Two upright cheeks, one each side, carry the tilting camera in the nose of a quadcopter, which makes 4,000 a year. From the tilt axis, x aft and y up, a 3 mm deck has its top face at y = -10 and a 2 mm top plate its underside at y = 10; both begin at x = 0.7 and have slots 8.2 × 3.2 mm from x = 14.2 to 22.4, and a 5 mm post stands at x = 4.7 with its axis 4.5 mm outboard of the slots' middle. The camera's soft bearing pushes in from the inner side with a triangular plug, 0.2 mm larger all round than corners at (-6, 0), (6, -8.5) and (6, 8.5) with radii of 3, 2 and 2 mm, and the nose takes the knocks of rough landings.

The cheek is flat and the slots take a 3 mm tab, so I rout it from 3 mm phenolic laminate. It has no handed feature, and one shape serves both sides.

Its body fills the 20 mm between the plates. An 8 mm tab at top and bottom enters their slots with 0.1 mm play at each end, so the plates hold it once they are screwed together and it needs no screws of its own.

The tilt axis lies ahead of the plates, so the cheek runs forward of them to surround the bearing's window, with about 6 mm of laminate in front of it. There it also overlaps both plates' front edges, with a 0.2 mm gap.

The window has the nominal size, so the soft plug is squeezed by 0.2 mm. Reliefs of 0.85 mm radius clear the inner corners at tabs and step, where the cutter would leave a fillet.

The part in CadQuery (millimetres):

```python
"""Camera cheek. Lies flat about the camera's pivot: its y is the craft's z."""

import cadquery as cq

BOTTOM_T = 3
ARM_T = 6
MIDDLE_T = 3
GAP = 20
TOP_T = 2
BOTTOM_Z = 5
ARM_Z = BOTTOM_Z + BOTTOM_T
MIDDLE_Z = ARM_Z + ARM_T
DECK_Z = MIDDLE_Z + MIDDLE_T
TOP_Z = DECK_Z + GAP
PAD_Z = TOP_Z + TOP_T
NOSE_POST = (-82.6, 18)
NOSE_X = NOSE_POST[0] - 4
CAMERA_PIVOT = (-87.3, 27)
CHEEK_T = 3
CHEEK_END = -59
TAB = (-73, -65)
RELIEF_R = 0.85
CHEEK_STEP = NOSE_X - 0.2
CHEEK_NOSE = [(CHEEK_STEP, MIDDLE_Z, 0.5), (-91, MIDDLE_Z, 4), (-97.5, 22, 11), (-97.5, 31, 11), (-88.8, PAD_Z - 0.5, 3), (CHEEK_STEP, PAD_Z - 0.5, 0.5)]
CHEEK_WINDOW = [(-6, 0, 3), (6, -8.5, 2), (6, 8.5, 2)]  # about the pivot


def plate(corners):
    """The plate inside corners (x, y) or (x, y, radius)."""
    body = cq.Workplane("XY").polyline([corner[:2] for corner in corners]).close().extrude(CHEEK_T)
    for x, y, *radius in corners:
        if radius:
            body = body.edges(cq.selectors.NearestToPointSelector((x, y, CHEEK_T / 2))).fillet(radius[0])
    return body


x0, z0 = CAMERA_PIVOT
edge = [*CHEEK_NOSE, (CHEEK_STEP, TOP_Z), (TAB[0], TOP_Z), (TAB[0], PAD_Z), (TAB[1], PAD_Z), (TAB[1], TOP_Z), (CHEEK_END, TOP_Z, 1),
        (CHEEK_END, DECK_Z, 1), (TAB[1], DECK_Z), (TAB[1], MIDDLE_Z), (TAB[0], MIDDLE_Z), (TAB[0], DECK_Z), (CHEEK_STEP, DECK_Z)]
reliefs = [(x + 0.55 * way - x0, z + 0.55 * up - z0) for x, way in ((CHEEK_STEP, 1), (TAB[0], -1), (TAB[1], 1)) for z, up in ((TOP_Z, 1), (DECK_Z, -1))]

result = (
    plate([(x - x0, z - z0, *radius) for x, z, *radius in edge])
    .cut(plate(CHEEK_WINDOW))
    .cut(cq.Workplane("XY").pushPoints(reliefs).circle(RELIEF_R).extrude(CHEEK_T))
)
```
